A hollow worm reducer turns a polisher's platen through this upright shaft, and cooling water flows inside it. Distances are down from the shaft's top face.

- Torque: 1,100 N·m, 1,650 N·m at the start. A bearing elsewhere takes all thrust.
- Top: bolts under a hub with a 140 mm recess, 4 mm deep. The hub has six M12 threads on a 104 mm circle from 30°, and 12 mm dowels on it at 120° and 300°. A 40 × 3 mm O-ring seals the joint.
- Reducer: 70 mm bore from 135 to 354 mm, with a keyway for a 20 × 12 × 160 mm key centred at 249 mm. The shaft is lowered in from above.
- Bottom: a rotary union with a G1 male thread, 18 mm long, seats at 394 mm.
- Water: 15 l/min at 3 bar. It rises in a 19 mm tube on the axis and returns around it.
- One per machine, 40 machines a year.

Water touches the bore for the machine's whole life, and the shaft also carries 1,100 N·m. Hardenable 420 stainless suits both. The shaft is turned from bar and its journal is ground to 69.98 mm, to slide into the reducer.

The 31 mm bore is also about the core size of the G1 thread. Around the tube it leaves 471 mm², so 15 l/min returns at only 0.5 m/s. Under the 7.5 mm deep keyway 12 mm of wall remains. Counted as a 55 mm round with that bore, the shaft sees about 37 MPa, or 56 MPa at the start.

A flange, 139.93 mm across and 20 mm thick, centres in the hub's recess. Its dowel holes are 12.02 mm, a close sliding fit. The O-ring lies in a recess 2.3 mm deep, which squeezes it by 0.7 mm, and leans outward on the 47 mm wall.

The lower end tapers by 2 mm a side to find the reducer's bore.

CAD program (build123d, mm):

```python
"""Platen shaft. It stands upright with its lower end on z = 0 and its top face at z = 394.
RACE_Z, SHAFT_TOP, SHAFT_END and SHAFT_KEY_Z are heights over the machine's floor."""

import math
from build123d import *

RACE_Z = 720  # underside of the bearing that takes the thrust; the floor of the hub's recess lies HUB_RECESS above it
HUB_RECESS = 59
SHAFT_D, SHAFT_END, SHAFT_FLANGE_T, SHAFT_SCREW_R = 70, 385, 20, 52
SHAFT_TOP = RACE_Z + HUB_RECESS
SHAFT_BORE, SHAFT_THREAD_L, SHAFT_FLANGE_D = 31, 26, 139.93  # the bore is the core size of G1
SHAFT_KEY_Z, SHAFT_KEYWAY, SHAFT_KEYWAY_DEPTH = 530, (20, 160.2), 7.5  # DIN 6885
SHAFT_DOWEL_ANGLES = (120, 300)
TIGHT = 0.03  # by which the seats of pressed pins and keys are under size
DOWEL_D = 12
DOWEL_PLAY = 0.02
CLEAR = {4: 4.5, 5: 5.5, 6: 6.6, 8: 9, 10: 11, 12: 13.5, 16: 17.5}
G_ONE = 33.249
CENTRE = [(0, 0)]
UP = (0, 0, 1)
RIGHT = (1, 0, 0)
AFT = (0, 1, 0)


def polar(radius, angle):
    return radius * math.cos(math.radians(angle)), radius * math.sin(math.radians(angle))


def bolt_circle(radius, count, start=0):
    return [polar(radius, start + 360 * k / count) for k in range(count)]


def outline(points, rounded=(), radius=0):
    """A closed outline as a flat face; the corners whose numbers are listed get the radius."""
    with BuildSketch() as sketch:
        with BuildLine():
            Polyline(*points, close=True)
        make_face()
        if rounded:
            fillet([sketch.vertices().sort_by_distance((*points[k], 0))[0] for k in rounded], radius)
    return sketch.sketch


def prism(sketch, start, end, along="z", mode=Mode.ADD):
    """Extrudes a sketch along an axis. Its own axes are x, y along z; y, z along x; x, z along y."""
    plane, way = {"x": (Plane.YZ.offset(start), RIGHT), "y": (Plane.XZ.offset(-start), AFT), "z": (Plane.XY.offset(start), UP)}[along]
    extrude(plane * sketch, amount=abs(end - start), dir=Vector(way) * math.copysign(1, end - start), mode=mode)


def bosses(places, diameter, start, end, along="z", mode=Mode.ADD):
    with BuildSketch() as sketch:
        with Locations(*places):
            Circle(diameter / 2)
    prism(sketch.sketch, start, end, along, mode)


def holes(places, diameter, start, end, along="z"):
    bosses(places, diameter, start, end, along, Mode.SUBTRACT)


def turned(*section, mode=Mode.ADD):
    """Revolves a section of (radius, height) points about z."""
    revolve(Plane.XZ * outline(section), Axis.Z, mode=mode)


def keyway(middle, width, length, play=-TIGHT):
    """An upright slot with round ends."""
    with BuildSketch() as slot:
        with Locations((0, middle)):
            SlotOverall(length, width + play, rotation=90)
    return slot.sketch


def shaft_dowels():
    return [polar(SHAFT_SCREW_R, angle) for angle in SHAFT_DOWEL_ANGLES]


top, radius = SHAFT_TOP - SHAFT_END, SHAFT_D / 2 - 0.01
with BuildPart() as shaft:
    turned((G_ONE / 2, 0), (radius - 2, 0), (radius, 4), (radius, top - SHAFT_FLANGE_T - 3), (radius + 3, top - SHAFT_FLANGE_T),
           (SHAFT_FLANGE_D / 2, top - SHAFT_FLANGE_T), (SHAFT_FLANGE_D / 2, top - 1), (69, top), (SHAFT_BORE / 2, top),
           (SHAFT_BORE / 2, SHAFT_THREAD_L), (G_ONE / 2, SHAFT_THREAD_L))  # G1 for the rotary union
    holes(CENTRE, 47, top - 2.3, top)  # the O-ring leans on this wall
    holes(bolt_circle(SHAFT_SCREW_R, 6, 30), CLEAR[12], top - SHAFT_FLANGE_T, top)
    holes(shaft_dowels(), DOWEL_D + DOWEL_PLAY, top - SHAFT_FLANGE_T, top)
    prism(keyway(SHAFT_KEY_Z - SHAFT_END, *SHAFT_KEYWAY), SHAFT_D / 2 - SHAFT_KEYWAY_DEPTH, SHAFT_D / 2, "x", Mode.SUBTRACT)

result = shaft.part
```
